- Carries a 2.5-inch drive, 69.85 × 100.45 × 9.5 mm, fitted without tools.
- Datum: x from centreline, y back from front face, z up from sliding plane.
- Drive: rear end y 116.5, underside z 3.5; cage 70.8 wide inside.
- Pegs, 2 mm: x ±30.86, y 25.9. M3 screws: x ±30.86, y 102.5.
- Lever, z 4.2 to 14.6: 3 mm pin at (−28, 7.6), opening 50°.
- Catch, z 4.2 to 14.6: 2 mm pin at (19.4, 12); its spring at x 26.3, z 6.2.
- Cover at z 16.3: four 2 mm studs 15 apart about x 1.2, y 4.9; hooks at x −13.8 and 16.2, y 11.4.
- Light guide, 3 × 1.4: x −21.5, z 1 to 2.4, below the drive.
- Loads: 25 N at the connector, in the drive's rear end; 210 N from the open lever on its stop.
- UL 94 V-0; 100,000 a year.

The cage leaves under 0.5 mm beside the drive, so I build a floor without side walls, 70.2 mm wide and 2.5 mm thick, on three 1 mm runners. Floor, bezel, posts and clip are one V-0 PC-ABS moulding, with a slide for the bezel's recess.

Two posts behind the drive's corners take the pull of unplugging and leave 65.6 mm between them for the socket. At the front, a clip 20 mm wide hooks over the drive's edge with a 0.9 mm barb. Its 1.2 mm foot bends with the arm, and slots 1.5 mm wide free it on both sides.

Pads above and below leave lever and catch 0.2 mm of height play. The bezel wall is mostly 1.2 mm thick but thickens to 3.4 mm beside the end on which the open lever's heel lands with 210 N.

The light guide runs in a groove under the floor over three straps. A window above each strap lets the mould form it in the line of draw.

CAD program (CadQuery, mm):

```python
"""Tray."""

import cadquery as cq
from math import cos, radians, tan

DRAFT, PLAY = 0.5, 0.2
DRIVE_L = 100.45
DRIVE_H = 9.5
DRIVE_REAR = 116.5
DRIVE_FRONT = DRIVE_REAR - DRIVE_L
DRIVE_EDGE = 0.3
HOLE_X = 61.72 / 2
SCREW_Y, PEG_Y = DRIVE_REAR - 14, DRIVE_REAR - 90.6
SIDES = (-1, 1)
SCREW_HEAD_D = 7
SCREW_SEAT = 0.6
FLOOR_X, FLOOR_UNDER, FLOOR_TOP = 35.1, 1, 3.5
FLOOR_REAR, TAB_REAR, NECK_Y = 110.8, 119.4, 113.2
TAB_X, FORK_W, FORK_GAP, FORK_Y = 27, 9, 3.4, 118
VENTS, VENT_W, VENT_L, VENT_AT, VENT_PITCH = (2, 3), 11, 18, (2.2, 55), (23, 24)
BEVEL_W, BEVEL_Y, BEVEL_RUN = 1.8, (33, 98), 6
SLOT_L, SLOT_W = 6.8, 3.4
PIT_Y, PIT_D, PIT_DEPTH = (27, 96), 2.4, 0.5
POST_W, POST_L, POST_TIP, POST_TOP = 2.3, 2.4, 1.5, 16
POST_Y = DRIVE_REAR
LUG_REAR, LUG_TOP = 120.3, 7.4
LEAD_IN = [(POST_Y, FLOOR_UNDER), (118.5, 1.9), (LUG_REAR + 0.2, 3.4)]
GUIDE_X, GUIDE_W, GUIDE_H, GUIDE_PLAY = -21.5, 3, 1.4, 0.1
LENS_W = 2.2
PIP_Y, PIP_HOLE_D = 112.4, 3.4
WINDOWS, WINDOW_W, WINDOW_L, WINDOW_Y, WINDOW_PITCH = 3, 6.6, 4.7, 68.9, 34.3
STRAP_W, STRAP_L, STRAP_H, STRAP_SHIFT = 8.4, 2, FLOOR_UNDER - GUIDE_PLAY, 1
RUNNER_W, RUNNER_RAMP, SILL_RAMP = 1.1, 3.5, (10.8, 12.6)
RUNNERS = [*[(GUIDE_X + side * 3.9, POST_Y) for side in SIDES], (25.4, FLOOR_REAR)]  # x, rear end
BEZEL_X, BEZEL_STEP, BEZEL_REAR, BEZEL_TOP = 34.8, 11.4, 15.6, 16.3
SILL_TOP, SILL_R, ROOF_UNDER, ROOF_Y, ROOF_R = 3.8, 0.8, 15.2, 1.3, 1.2
WALL_Y, CHEEK_X, CHEEK_Y, RIM = 14.4, 33.8, 6.2, 1.5
SILL_POCKETS, SILL_POCKET_H = [(-18.2, -3), (-1.5, 15), (23.5, 33)], 1.5
KEEPER_Y, KEEPER_UNDER = 10.4, 12.3
KEEPERS = [(-16.5, -11, KEEPER_Y), (13.5, 19, KEEPER_Y), (17.6, 21.5, 9.9)]  # left, right, front
BOSS_W, BOSS_Y, BOSS_H = 5.4, (3, 10.6), 1.25
PAD_X, PAD_Y = -15, 12.2
THRUSTS, THRUST_Y = [(-31, -25), (21, 30)], 3.5
COVER_W = 67
COVER_REAR = 12.5
COVER_X = BEZEL_X - 0.1 - COVER_W / 2
FLUTE_PITCH = 5
HOOK_X = 3 * FLUTE_PITCH
HOOK_W = 1.9
HOOK_T = 1.1
BARB = 0.5
HOOK_Y = COVER_REAR - HOOK_T
STUDS, STUD_PITCH, STUD_Y, STUD_D, SOCKET_D = 4, 3 * FLUTE_PITCH, 4.9, 2, 4.2
LEVER_PIN_D = 3
CATCH_PIN_D = 2
PEG_D = 2
HEAD_RIM, HEAD_H = 0.8, 0.7
KNURL, GRIP = 0.2, 0.1  # the knurl stands over the shank, which slips through the seat; it is drawn plain
BAR_Z = 4.2
BAR_H = 10.4
LEVER_AT = (-28, 7.6)
CATCH_AT = (19.4, 12)
OUTLET_W, OUTLET_REAR = 23, 18
OUTLETS = [(-FLOOR_X - 1, LEVER_AT[0], COVER_REAR + 0.5, FLOOR_TOP), (-22, -17, PAD_Y - 0.5, 11), (22.5, 30.5, COVER_REAR, 10),
           (COVER_X - OUTLET_W / 2, COVER_X + OUTLET_W / 2, KEEPER_Y, FLOOR_TOP)]  # left, right, front, bottom
CLIP_W, CLIP_T, CLIP_BARB, CLIP_PRELOAD, CLIP_SLOPE, CLIP_TOP = 20, 0.9, 0.9, 0.5, 25, 15
FOOT_T, FOOT_REAR, TAPER_Z = 1.2, 15.8, 6.5  # the clip's foot bends with its arm, so a taller drive may hold it aside
FOOT_TOP = FLOOR_UNDER + FOOT_T
COIL_X = 26.3
COIL_Z = 6.2
COIL_D = 3.2
COIL_WIRE = 0.4


def across(y):
    """The upright plane at y, seen from the front."""
    return cq.Workplane("XZ", origin=(0, y, 0))


def level(z):
    """The level plane at z."""
    return cq.Workplane("XY", origin=(0, 0, z))


def level_rect(x, front, z, width, length, r=0):
    """A level rectangle, placed by the middle of its front edge, with corners rounded by r."""
    plane = cq.Workplane("XY", origin=(x, front + length / 2, z))
    if r:
        return plane.rect(width - 2 * r, length - 2 * r).offset2D(r)
    return plane.rect(width, length)


def bezel_block(front, rear, r, height):
    """A drafted block of the bezel with rounded front corners."""
    outline = cq.Sketch().rect(2 * BEZEL_X, rear - front).vertices("<Y").fillet(r)
    return cq.Workplane("XY", origin=(0, (front + rear) / 2, FLOOR_UNDER)).placeSketch(outline).extrude(height, taper=DRAFT)


def bezel_recess():
    """The room for lever and catch, and the light guide's port."""
    middle, height = (SILL_TOP + ROOF_UNDER) / 2, ROOF_UNDER - SILL_TOP
    recess = cq.Workplane()
    for right, depth in ((CHEEK_X, WALL_Y), (FLOOR_X + 2, CHEEK_Y)):
        recess = recess.union(
            across(0).center((right - FLOOR_X - 2) / 2, middle).rect(FLOOR_X + 2 + right, height).extrude(-depth, taper=DRAFT))
    port_h = GUIDE_H + 2 * GUIDE_PLAY
    recess = recess.union(
        across(0).center(GUIDE_X, STRAP_H + port_h / 2).rect(LENS_W + 2 * GUIDE_PLAY, port_h).extrude(-RIM - GUIDE_PLAY))
    # The wall's thickened end, on which the open lever's heel bears edgewise
    recess = recess.cut(
        level(0)
        .polyline([(LEVER_AT[0], BEZEL_REAR), (LEVER_AT[0], PAD_Y + 1.3), (LEVER_AT[0] + 1.3, PAD_Y), (PAD_X - 4, PAD_Y), (PAD_X, BEZEL_REAR)])
        .close()
        .offset2D(BEZEL_TOP * tan(radians(DRAFT)), "intersection")
        .extrude(BEZEL_TOP, taper=DRAFT))
    # Thrust pads under and over lever and catch
    pad_h = (height + 1 - BAR_H - PLAY) / 2
    pad_shift = (height + 1 - pad_h) / 2
    for left, right in THRUSTS:
        recess = recess.cut(
            across(WALL_Y)
            .pushPoints([((left + right) / 2, BAR_Z + BAR_H / 2 + side * pad_shift) for side in SIDES])
            .rect(right - left, pad_h)
            .extrude(WALL_Y - THRUST_Y, taper=DRAFT))
    # Keepers for the cover's hooks and the catch's pin, the second also the shut lever's stop
    keeper_h = ROOF_UNDER + 0.3 - KEEPER_UNDER
    for left, right, front in KEEPERS:
        recess = recess.cut(
            across(WALL_Y).center((left + right) / 2, KEEPER_UNDER + keeper_h / 2).rect(right - left, keeper_h)
            .extrude(WALL_Y - front, taper=DRAFT))
    # Spigot on which the catch spring sits snugly
    return recess.cut(across(WALL_Y).center(COIL_X, COIL_Z).circle(COIL_D / 2 - COIL_WIRE).extrude(3, taper=8))


def air_outlets():
    """Notches through the rear of the roof and down into the wall"""
    outlets = cq.Workplane()
    for left, right, front, bottom in OUTLETS:
        outlets = outlets.union(
            level_rect((left + right) / 2, front, BEZEL_TOP, right - left, OUTLET_REAR - front, 0.8)
            .extrude(bottom - BEZEL_TOP, taper=DRAFT))
    return outlets


def underside_hollows():
    """Pockets, the light guide's groove, the seats of pins and screws, vents and the rear lead-in."""
    hollows = cq.Workplane()
    # Pockets in the sill and groove
    for left, right in SILL_POCKETS:
        hollows = hollows.union(
            level_rect((left + right) / 2, RIM, 0, right - left, BEZEL_STEP - 2 * RIM, 1).extrude(SILL_POCKET_H, taper=2))
    hollows = hollows.union(
        level_rect(GUIDE_X, RIM, 0, GUIDE_W + 3 * GUIDE_PLAY, LUG_REAR - RIM)
        .extrude(FLOOR_UNDER + GUIDE_H + GUIDE_PLAY, taper=1))
    # Press seats, counterbored for the heads
    for d, at in ((LEVER_PIN_D, LEVER_AT), (CATCH_PIN_D, CATCH_AT)):
        hollows = hollows.union(level(0).center(*at).circle((d + KNURL - GRIP) / 2).extrude(BAR_Z))
        hollows = hollows.union(level(0).center(*at).circle((d + PLAY) / 2 + HEAD_RIM).extrude(HEAD_H))
    # Flat seats for the heads of the M3 drive screws
    screws = [(side * HOLE_X, SCREW_Y) for side in SIDES]
    seat_d = SCREW_HEAD_D + 2 * PLAY
    hollows = hollows.union(
        level(FLOOR_UNDER).pushPoints(screws).slot2D(SLOT_L - SLOT_W + seat_d, seat_d, 90).extrude(SCREW_SEAT, taper=1))
    # Vents, screw slots and the hole for the light guide's pip
    depth = FLOOR_TOP - FLOOR_UNDER
    hollows = hollows.union(
        level(FLOOR_UNDER).center(*VENT_AT).rarray(*VENT_PITCH, *VENTS).rect(VENT_W - 2, VENT_L - 2).offset2D(1).extrude(depth, taper=1))
    hollows = hollows.union(level(FLOOR_UNDER).pushPoints(screws).slot2D(SLOT_L, SLOT_W, 90).extrude(depth, taper=1))
    hollows = hollows.union(level(FLOOR_UNDER).center(GUIDE_X, PIP_Y).circle(PIP_HOLE_D / 2).extrude(depth, taper=1))
    # Window that frees the clip's foot and lets air under the floor
    hollows = hollows.union(
        level_rect(COVER_X, BEZEL_STEP, 0, OUTLET_W, OUTLET_REAR - BEZEL_STEP).extrude(FLOOR_TOP, taper=1))
    # Lead-in under the rear end
    return hollows.union(
        cq.Workplane("YZ")
        .moveTo(*LEAD_IN[0])
        .threePointArc(LEAD_IN[1], LEAD_IN[2])
        .lineTo(LEAD_IN[-1][0], FLOOR_UNDER)
        .close()
        .extrude(FLOOR_X + 1, both=True))


def strap_windows():
    """A window over each of the light guide's three straps."""
    return (
        level(STRAP_H)
        .center(GUIDE_X, WINDOW_Y)
        .rarray(1, WINDOW_PITCH, 1, WINDOWS)
        .rect(WINDOW_W - 0.8, WINDOW_L - 0.8)
        .offset2D(0.4)
        .extrude(FLOOR_TOP - STRAP_H, taper=-DRAFT))


def drive_clip():
    """A foot that reaches back from the sill, and an arm that thins as it rises; its barb is drawn into the drive's edge by the preload"""
    back, crest, slope = DRIVE_FRONT - 0.1, DRIVE_FRONT + CLIP_BARB, tan(radians(CLIP_SLOPE))
    barb = [(y, FLOOR_TOP + DRIVE_H + (y - DRIVE_FRONT - DRIVE_EDGE - CLIP_PRELOAD) * slope) for y in (back, crest)]
    clip = (
        cq.Workplane("YZ", origin=(COVER_X - CLIP_W / 2 - 1, 0, 0))
        .polyline([(SILL_RAMP[0], 0), (SILL_RAMP[1], FLOOR_UNDER), (FOOT_REAR, FLOOR_UNDER), *barb, (crest, barb[1][1] + 0.3),
                   (back - 0.2, CLIP_TOP), (back - CLIP_T, CLIP_TOP), (back - CLIP_T - 0.1, TAPER_Z), (FOOT_REAR - FOOT_T, FOOT_TOP),
                   (BEZEL_STEP + PLAY, FOOT_TOP), (BEZEL_STEP + PLAY / 2, FLOOR_TOP), (SILL_RAMP[0], FLOOR_TOP)])
        .close()
        .extrude(CLIP_W + 2))
    clip = clip.edges(cq.selectors.BoxSelector(
        (COVER_X - 1, BEZEL_STEP, FOOT_TOP - 0.1), (COVER_X + 1, FOOT_REAR, FOOT_TOP + 0.1))).fillet(0.5)
    clip = clip.edges(cq.selectors.BoxSelector(
        (COVER_X - 1, SILL_RAMP[1] - 0.1, FLOOR_UNDER - 0.1), (COVER_X + 1, SILL_RAMP[1] + 0.1, FLOOR_UNDER + 0.1))).fillet(2)
    # Drafted ends
    low, high = [(z, CLIP_W / 2 - (z - FLOOR_UNDER) * tan(radians(DRAFT))) for z in (-1, BEZEL_TOP)]
    ends = (
        across(0)
        .center(COVER_X, 0)
        .polyline([(-low[1], low[0]), (low[1], low[0]), (high[1], high[0]), (-high[1], high[0])])
        .close()
        .extrude(-2 * BEZEL_STEP))
    return clip.intersect(ends)


neck_x, fork_left, fork_right = POST_W - FLOOR_X, GUIDE_X - FORK_W / 2, GUIDE_X + FORK_W / 2
floor_h = FLOOR_TOP - FLOOR_UNDER
spread = floor_h * tan(radians(DRAFT))

# Floor, cut away at the rear for the backplane's socket
tray = level_rect(0, BEZEL_STEP, FLOOR_UNDER, 2 * FLOOR_X, TAB_REAR - BEZEL_STEP).extrude(floor_h, taper=DRAFT)
far = LUG_REAR + 2
neck_far = neck_x + 1.5 - 1.5 * (far - NECK_Y) / (POST_Y - NECK_Y)
for notch in ([(TAB_X, FLOOR_REAR), (TAB_X, far), (fork_right, far), (fork_right, FLOOR_REAR)],
              [(fork_left, NECK_Y), (fork_left, far), (neck_far, far), (neck_x + 1.5, NECK_Y)]):
    outline = cq.Sketch().polygon([*notch, notch[0]]).vertices().fillet(0.8)
    tray = tray.cut(level(FLOOR_UNDER).placeSketch(outline).extrude(floor_h, taper=-DRAFT))
middle = (FLOOR_UNDER + FLOOR_TOP) / 2
tray = tray.edges(cq.selectors.BoxSelector(
    (neck_x + 1, TAB_REAR - 0.1, middle - 0.1), (-neck_x - 1, TAB_REAR + 0.1, middle + 0.1))).fillet(0.8)
tray = tray.union(
    level_rect(neck_x - POST_W / 2, FLOOR_REAR, FLOOR_UNDER, POST_W, TAB_REAR - FLOOR_REAR).extrude(floor_h, taper=DRAFT))
tray = tray.cut(
    level_rect(GUIDE_X, FORK_Y - spread, FLOOR_TOP, FORK_GAP + 2 * spread, FORK_GAP).extrude(-floor_h, taper=DRAFT))

# Bezel: sill, front block and the wider rear block
tray = tray.union(bezel_block(0, SILL_RAMP[1], SILL_R, -FLOOR_UNDER))
# Ramps behind the sill and round the boss of the catch's pin
tray = tray.cut(
    cq.Workplane("YZ")
    .polyline([(SILL_RAMP[0], 0), (SILL_RAMP[1], 0), (SILL_RAMP[1], FLOOR_UNDER)])
    .close()
    .extrude(FLOOR_X, both=True))
tray = tray.union(cq.Workplane(obj=cq.Solid.makeCone(
    CATCH_PIN_D / 2 + RIM, CATCH_PIN_D / 2 + RIM + 1.8, FLOOR_UNDER, cq.Vector(*CATCH_AT, 0))))
tray = tray.union(bezel_block(0, WALL_Y, SILL_R, BAR_Z - FLOOR_UNDER))
tray = tray.union(bezel_block(ROOF_Y, WALL_Y, ROOF_R, BEZEL_TOP - FLOOR_UNDER))
tray = tray.union(
    level_rect(0, BEZEL_STEP, FLOOR_UNDER, 2 * FLOOR_X, BEZEL_REAR - BEZEL_STEP).extrude(BEZEL_TOP - FLOOR_UNDER, taper=DRAFT))
tray = tray.edges(">Z").edges(">Y").chamfer(0.7)
tray = tray.edges("|X").edges(cq.selectors.NearestToPointSelector((0, BEZEL_REAR, FLOOR_TOP))).fillet(0.3)

# Bosses under the cover carry the top of the lever's pin and the cover's studs
tray = tray.union(
    level_rect(LEVER_AT[0], BOSS_Y[0], BEZEL_TOP, BOSS_W, BOSS_Y[1] - BOSS_Y[0], 1.5).extrude(BOSS_H, taper=2))
tray = tray.union(
    level(BEZEL_TOP).center(COVER_X, STUD_Y).rarray(STUD_PITCH, 1, STUDS, 1).circle(SOCKET_D / 2).extrude(BOSS_H, taper=2))
tray = tray.cut(bezel_recess()).cut(air_outlets())

# Holes in the roof for the pins, hexagonal sockets whose flats grip the studs, and holes for the hooks
roof_depth = KEEPER_UNDER - BEZEL_TOP - BOSS_H - 0.1
for d, at in ((LEVER_PIN_D, LEVER_AT), (CATCH_PIN_D, CATCH_AT)):
    tray = tray.cut(level(BEZEL_TOP + BOSS_H).center(*at).circle((d + PLAY / 2) / 2).extrude(roof_depth))
tray = tray.cut(
    level(BEZEL_TOP + BOSS_H)
    .center(COVER_X, STUD_Y)
    .rarray(STUD_PITCH, 1, STUDS, 1)
    .polygon(6, (STUD_D - GRIP) / cos(radians(30)))
    .extrude(roof_depth))
for side in SIDES:
    tray = tray.cut(
        level_rect(COVER_X + side * HOOK_X, HOOK_Y, KEEPER_UNDER - 0.1, HOOK_W + 2 * PLAY, HOOK_T + BARB + PLAY)
        .extrude(BEZEL_TOP - KEEPER_UNDER + 0.1, taper=-DRAFT))

# Rear posts, each on a lug
rise = POST_TOP - FLOOR_UNDER
lean = rise * tan(radians(DRAFT))
for side in SIDES:
    x = side * (FLOOR_X - POST_W / 2)
    tray = tray.union(
        level_rect(x, POST_Y, FLOOR_UNDER, POST_W, LUG_REAR - POST_Y).extrude(LUG_TOP - FLOOR_UNDER, taper=DRAFT))
    sections = [level_rect(x, POST_Y + inset, FLOOR_UNDER + z, POST_W - 2 * inset, length).val()
                for z, inset, length in ((0, 0, POST_L), (rise, lean, POST_TIP))]
    post = cq.Workplane(obj=cq.Solid.makeLoft(sections, True))
    tray = tray.union(post.faces(">Z").edges("<Y").chamfer(0.7))

# Finger bevels along both edges
for side in SIDES:
    outer, inner = side * (FLOOR_X + PLAY), side * (FLOOR_X - BEVEL_W)
    outline = (
        level(FLOOR_TOP)
        .polyline([(outer, BEVEL_Y[0]), (outer, BEVEL_Y[1]), (inner, BEVEL_Y[1] - BEVEL_RUN), (inner, BEVEL_Y[0] + BEVEL_RUN)])
        .close()
        .val())
    bevel = cq.Solid.extrudeLinear(outline, [], cq.Vector(side, 0, -0.9) * (2 * BEVEL_W))
    tray = tray.cut(cq.Workplane(obj=bevel))

tray = tray.cut(underside_hollows())
tray = tray.union(drive_clip())
tray = tray.copyWorkplane(level(FLOOR_TOP)).pushPoints([(VENT_AT[0], y) for y in PIT_Y]).hole(PIT_D, PIT_DEPTH)
# Press seats of the pegs, counterbored for their collars
tray = (
    tray.copyWorkplane(level(FLOOR_TOP))
    .pushPoints([(side * HOLE_X, PEG_Y) for side in SIDES])
    .cboreHole(PEG_D + KNURL - GRIP, PEG_D + GRIP + 2 * HEAD_RIM, HEAD_H, FLOOR_TOP))

# Runners, ramped at the rear
for x, rear in RUNNERS:
    sections = [level_rect(x, BEZEL_STEP - 1, z, width, end - BEZEL_STEP + 1).val()
                for z, width, end in ((0, RUNNER_W - PLAY, rear - RUNNER_RAMP), (FLOOR_UNDER, RUNNER_W, rear))]
    tray = tray.union(cq.Workplane(obj=cq.Solid.makeLoft(sections, True)))

# Bevelled straps from runner to runner carry the light guide
tray = tray.union(
    level(FLOOR_UNDER)
    .center(GUIDE_X, WINDOW_Y + STRAP_SHIFT)
    .rarray(1, WINDOW_PITCH, 1, WINDOWS)
    .rect(STRAP_W, STRAP_L)
    .extrude(-FLOOR_UNDER, taper=25))
tray = tray.cut(strap_windows())

result = tray
```
